The straight panels of a folding grain tank extension each hang on two hinges, and this part joins the panel to the hinge bolt. There are eight in a kit, so 1600 a year.

Take the bolt axis as datum, with the panel open. The 2 mm sheet lies with its underside 6 mm above the axis, measured square to the sheet, and starts 30 mm up the slope. From there it steps down 20 mm to a lip whose upper face is 12 mm below the axis. The sheet slopes at 27° and the step is plumb, so the step's foot is 10 mm nearer the axis than its head. The frame's edge is 36 mm up the slope from the axis.

The bolt is 3/8 × 6 in with 127 mm of plain shank; two washers of 1.6 mm and an 11.5 mm lock nut go on it. It passes two fixed 5 mm lugs, 114 mm over their outer faces, which must bear on plain shank. The panel's two hinges are mirrored, with their bolt heads towards its middle. Leave 3 mm of end play each way.

Folded, the panel must come to rest on flats on the lugs, 33 mm from the axis and reaching 50 mm out. Wheat puts 1150 N on each hinge.

Two ears joined by a bridge make one stiff piece that can be welded on with both holes in line. I fold it from 4 mm S355 with an 8 mm inside radius, from a laser-cut blank.

The bolt sets the width. At 134 mm, with washers and nut, the stack is 148.7 mm on a 152.4 mm bolt. Inside the ears 126 mm is left for 114 mm of lugs: 3 mm at the bolt's head and 9 mm at its nut. The far lug then ends 122.6 mm from the head, on plain shank. As the hinges are mirrored, the panel shifts only 3 mm either way, and the lug stays within 125.6 mm.

The ears follow the sheet and its stepped foot, so they can be welded along both, and run 66 mm up the slope from the frame's edge. Where the bridge begins they are 26 mm deep: 1150 N × 22 mm over two ears gives 28 MPa.

The bridge's outer face lies 33 mm from the bolt axis, so it is the folding stop itself, with no added piece. Its flat ends 55 mm from the middle, where the bends start. The nut-side lug, 49 to 54 mm out, meets it squarely; the head-side lug, 55 to 60 mm out, lies under the bend. So with the panel centred, one lug at each hinge carries it. The bridge has a 10 × 28 mm slot.

CAD program (FreeCAD, mm):

```python
"""Hinge saddle."""

import FreeCAD as App
import Part
from FreeCAD import Vector
from math import cos, radians, sin, tan

SHEET = 2
PLATE = 3
HEAVY = 4
BEND, HEAVY_BEND = 3, 8  # inner radii
SLOPE = 27
FOOT_GAP = 4
FOOT_DROP = 20
SIN, COS, TAN = sin(radians(SLOPE)), cos(radians(SLOPE)), tan(radians(SLOPE))
SADDLE_W, SADDLE_H, SADDLE_TO, SADDLE_SLOT = 134, 27, 36, (10, 28)
STRAIGHT_FROM = -14
SLOT_UP = 15
EAR_TOP = 12
EAR_TOE = 66
EYE, EYE_HOLE = 12, 10.3  # for 3/8 in bolts
PIVOT_ON_SLOPE = (-36, SHEET - FOOT_DROP + EYE)


def arch(width, height, radius):
    """A long block with its top at this height and its two upper edges rounded."""
    block = Part.makeBox(
        width, 2 * SADDLE_W, SADDLE_W + height, Vector(-width / 2, -SADDLE_W, -SADDLE_W)
    )
    upper = [
        e
        for e in block.Edges
        if e.CenterOfMass.z > height - 0.01 and abs(e.CenterOfMass.y) < 0.01
    ]
    return block.makeFillet(radius, upper)


def round_off(body, corners, radius):
    """Rounds the corners of the side view that lie at these points."""
    for y, z in corners:
        corner = Vector(0, y, z)
        edge = min(body.Edges, key=lambda e: e.CenterOfMass.distanceToPoint(corner))
        body = body.makeFillet(radius, [edge])
    return body


def saddle(front, nose):
    """Drawn on the slope: y runs up it from the frame's edge, z square to it from the sheet's underside, and the bolt axis is at PIVOT_ON_SLOPE; its ears follow the sheet and the joggled foot. front: the bridge's edge; nose: the ears' ends, as corners and radii."""
    y, z = PIVOT_ON_SLOPE
    knee = ((SHEET * SIN - FOOT_GAP - SHEET) / COS, SHEET)
    heel = (knee[0] - FOOT_DROP * TAN, z - EYE)
    notches = [(SADDLE_TO, EAR_TOP), (front, EAR_TOP)]
    outline = [
        heel,
        knee,
        (EAR_TOE, SHEET),
        (EAR_TOE, SHEET + HEAVY),
        notches[0],
        (SADDLE_TO, SADDLE_H),
        (front, SADDLE_H),
        notches[1],
        *(at for at, _ in nose),
    ]
    points = [Vector(-SADDLE_W, *at) for at in outline]
    side = Part.Face(Part.makePolygon(points + points[:1])).extrude(
        Vector(2 * SADDLE_W, 0, 0)
    )
    side = round_off(side, [heel, *notches], BEND)
    side = round_off(side, [knee], BEND + SHEET)
    for at, radius in nose:
        side = round_off(side, [at], radius)
    eye_hole = Part.makeCylinder(
        EYE_HOLE / 2, 2 * SADDLE_W, Vector(-SADDLE_W, y, z), Vector(1, 0, 0)
    )

    bridge = arch(SADDLE_W, SADDLE_H, HEAVY_BEND + HEAVY).cut(
        arch(SADDLE_W - 2 * HEAVY, SADDLE_H - HEAVY, HEAVY_BEND)
    )
    slot_w, slot_l = SADDLE_SLOT
    slot = Part.makeBox(
        slot_w, slot_l, SADDLE_H, Vector(-slot_w / 2, SLOT_UP - slot_l / 2, 0)
    )
    slot = slot.makeFillet(PLATE, [e for e in slot.Edges if e.BoundBox.ZLength > 1])
    return bridge.common(side).cut(eye_hole).cut(slot)


y, z = PIVOT_ON_SLOPE

result = saddle(STRAIGHT_FROM, [((y - EYE, EAR_TOP), EYE), ((y - EYE, z - EYE), EYE)])
Part.show(result)
```
